On one side of a robot's wrist this piece is the pivot in the forearm's fork and also carries a shaft through its own middle, which turns at up to 6,000 rpm. Distances are from the wrist's centre along the pivot axis: the wrist has a 66 mm register from 34 to 41 mm with six M3 threads on a 56 mm circle, and a 46 mm gear room inside that; the fork's ball bearing, 40 mm bore and 7 wide, begins at 43; the shaft's two bearings, 8 x 16 x 5, begin at 23 and 47, with an 8 x 14 x 4 oil seal at 42 to keep grease from a belt pulley that begins at 52. The pivot carries about 200 N, plus shocks; 200 a year.

Three fits share one axis here: the register in the wrist, the journal for the fork's bearing and the seats for the fast shaft. If they don't agree, the gears on that shaft run rough. So I turn it as one piece, in C45, with journal, register and outer bearing seat cut in one chucking, and blacken it.

The flange is 7 mm thick and fills the register flush. Six M3 heads sink 3.2 mm into it, so they clear the fork. A step of 43 mm bridges most of the gap to the fork, and the journal after it is 39.99 mm across, so the bearing can float along it as the arm warms. The step ends at 42.5, which leaves the bearing 0.5 mm free toward the wrist. If it ran on to 43, it would stand hard against the bearing, and a wrist that is a little long or warmer than the fork would load it endways.

A hub of 26 mm reaches into the gear room to hold the inner bearing. With the other at the far end, the centres are 24 mm apart, which steadies the 8 mm shaft. Between them the bore is 14 mm: it gives both bearings a shoulder and is itself the oil seal's seat.

The model, in CadQuery:

```python
"""Trunnion."""

import cadquery as cq

PLAY = 0.04  # off the diameter of a spigot
LIGHT_PRESS = 0.01
LEAD = 0.5  # lead-in chamfer
CLEAR = {3: 3.4, 4: 4.5, 5: 5.5, 6: 6.6, 8: 9}

FOREARM_RIM = 52
CHEEK_Y = 43
FORK_BEARING = (40, 52, 7)
BEARING_FLOAT = 0.5  # from the step to the fork bearing
WRIST_HALF = 41
TRUNNION_D = 66
TRUNNION_T = 7
TRUNNION_Y = 34
CROSS_BEARING = (8, 16, 5)
CROSS_BEARINGS_AT = (23, 47)
CROSS_SEAL = (8, 14, 4)

CROSS_SEAT_R, FORK_JOURNAL_R = (CROSS_BEARING[1] - LIGHT_PRESS) / 2, (FORK_BEARING[0] - 0.01) / 2  # h6: the fork bearing floats on its journal
TRUNNION_PROFILE = [
    (CROSS_SEAT_R, CROSS_BEARINGS_AT[0]),
    (13, CROSS_BEARINGS_AT[0]),
    (13, TRUNNION_Y),
    ((TRUNNION_D - PLAY) / 2, TRUNNION_Y),
    ((TRUNNION_D - PLAY) / 2, WRIST_HALF),
    (21.5, WRIST_HALF),
    (21.5, CHEEK_Y - BEARING_FLOAT),
    (FORK_JOURNAL_R, CHEEK_Y - BEARING_FLOAT),
    (FORK_JOURNAL_R, FOREARM_RIM),
    (CROSS_SEAT_R, FOREARM_RIM),
    (CROSS_SEAT_R, CROSS_BEARINGS_AT[1]),
    (CROSS_SEAL[1] / 2, CROSS_BEARINGS_AT[1]),
    (CROSS_SEAL[1] / 2, CROSS_BEARINGS_AT[0] + CROSS_BEARING[2]),
    (CROSS_SEAT_R, CROSS_BEARINGS_AT[0] + CROSS_BEARING[2]),
]

trunnion = cq.Workplane("XZ").polyline(TRUNNION_PROFILE).close().revolve(360, (0, 0, 0), (0, 1, 0))

# Lead-ins at both ends and on the rim of the flange
trunnion = trunnion.faces("<Z or >Z").edges().chamfer(LEAD)
trunnion = trunnion.edges(cq.selectors.RadiusNthSelector(-1)).chamfer(LEAD)

# Counterbored screw holes through the flange
result = (
    trunnion
    .copyWorkplane(cq.Workplane("XY", origin=(0, 0, TRUNNION_Y + TRUNNION_T)))
    .polarArray(56 / 2, 0, 360, 6)
    .cboreHole(CLEAR[3], 6, 3.2)
)
```
